- Covers the seam of a robot joint, where a turning flange meets a fixed housing, and keeps dust and splashes out (IP54).
- Lies over a thin, split plastic slide ring, 114.4 mm across and 5.5 mm wide, and must hold that ring down on its lands by itself.
- Both sit in a groove 5.6 mm wide between shoulders 116 mm across.
- The joint turns at up to 180°/s, a full turn either way; the band stays with the housing.
- It must be pushed on over the 116 mm housing by hand, and rolled aside for service.
- Oil mist and polishing dust.
- 12,000 a year.

The band needs its own tension and nothing else, so it is a closed ring of NBR, which stands oil. A split band would need a clasp that catches sleeves and leaks.

I mould it 2 % under the size of the slide ring: 112.1 mm inside against 114.4 mm. That stretch presses the ring onto its lands all round. To pass the 116 mm housing it stretches 3.5 %, which a hand manages easily.

It is 5.5 mm wide, so it drops into the 5.6 mm groove with little side play. At 2 mm thick it stands about 1.2 mm proud of the shoulders, enough for a finger to roll it out. The section is a plain rectangle, so a simple compression mould makes it.

The model, in CadQuery:

```python
"""Large seam band."""

import cadquery as cq

SEAM_STEP = 1.3
BAND_W, BAND_T, SLIDE_T = 5.5, 2, 0.5
BAND_UNDER = 0.02  # the band is moulded this share smaller than the slide ring

r = 58

# Drawn as moulded; stretched over the slide ring, it presses that onto its lands
inside = (r - SEAM_STEP + SLIDE_T) * (1 - BAND_UNDER)

result = cq.Workplane("XY").circle(inside + BAND_T).circle(inside).extrude(BAND_W)
```
